- 5,000 a year, for a model-aircraft servo that works in air at 50 °C.
- It closes the bottom of a 40 x 20 mm body and takes heat from the circuit board.
- Datum: the servo's underside, z = 0; nothing may stand below it.
- The body's end face is at z 2.7. Its opening is 38 x 18 mm with the corners cut off by 4.75 mm.
- The board fills that opening, underside at z 3.2. Chips hang from it by 0.8 to 1.0 mm, and a soft pad, 2.0 mm thick when free, must be squeezed 20 to 30% between them and the cover.
- Four M2 screws come from below at (±17.9, ±7.9), with heads 3.5 mm across and 1.3 high.

Heat has to leave through this piece, so it is aluminium, 6061-T6, milled from plate in two setups.

The pad sets the depth of the pocket. With the floor at z 0.8 there are 2.4 mm to the board and 1.4 to 1.6 mm to the chips, which squeezes the pad by the 20 to 30% asked for.

A lip 0.4 mm high enters the body's opening with 0.06 mm of play a side and locates the cover. It ends 0.1 mm under the board, so the cover closes on the body's face and not on the board.

At each corner a relief of 4 x 4 mm, 1.4 mm deep, hides the screw head with 0.1 mm to spare and leaves 1.3 mm of metal under it.

CAD program (CadQuery, mm):

```python
"""Bottom cover."""

import cadquery as cq
import math

CASE_L, CASE_W, CASE_R = 40, 20, 1.2
COVER_Z = 2.7
EDGE = 0.2  # broken edges
LEAD_IN = 0.3
RELIEF, RELIEF_H, RELIEF_R = 4, 1.4, 2.1  # corner reliefs of the cover
REBATE_WALL, REBATE_CORNER, REBATE_R = 1, 4.75, 2.8
BAY_R = 2.2
COVER_FLOOR, COVER_LIP_W, COVER_LIP_H, COVER_PLAY = 0.8, 0.7, 0.4, 0.06
CORNER_X, CORNER_Y = 35.8, 15.8
CORNER_CLEAR = 2.2
CORNERS = [(sx * CORNER_X / 2, sy * CORNER_Y / 2) for sx, sy in ((-1, -1), (1, -1), (1, 1), (-1, 1))]


def level(z):
    return cq.Workplane("XY", origin=(0, 0, z))


def octagon(inset, z, height):
    """The rebate for board and cover, or a line inside it; its corners pass the four screws."""
    x, y = CASE_L / 2 - REBATE_WALL - inset, CASE_W / 2 - REBATE_WALL - inset
    cut = REBATE_CORNER - inset * (2 - math.sqrt(2))
    return (
        level(z)
        .rect(2 * x, 2 * y)
        .extrude(height)
        .edges("|Z")
        .chamfer(cut)
        .edges("|Z")
        .fillet(max(REBATE_R - inset, BAY_R))
    )


def foot():
    """The cover's underside, between the four reliefs."""
    reliefs = (
        level(0)
        .rarray(CASE_L, CASE_W, 2, 2)
        .rect(2 * RELIEF, 2 * RELIEF)
        .extrude(RELIEF_H)
        .edges("|Z")
        .fillet(RELIEF_R)
    )
    return level(0).rect(CASE_L, CASE_W).extrude(RELIEF_H).cut(reliefs)


plate = (
    level(RELIEF_H)
    .rect(CASE_L, CASE_W)
    .extrude(COVER_Z - RELIEF_H)
    .edges("|Z")
    .fillet(CASE_R)
)
lip = octagon(COVER_PLAY, COVER_Z, COVER_LIP_H)  # enters the rebate and stays 0.1 under the board
pocket = octagon(COVER_LIP_W, COVER_FLOOR, COVER_Z)
holes = level(0).pushPoints(CORNERS).circle(CORNER_CLEAR / 2).extrude(2 * COVER_Z)

cover = (
    foot()
    .faces("<Z")
    .edges()
    .chamfer(LEAD_IN)
    .union(plate)
    .union(lip)
    .faces(">Z")
    .edges()
    .chamfer(EDGE)
    .cut(pocket)
    .cut(holes)
)

result = cover
```
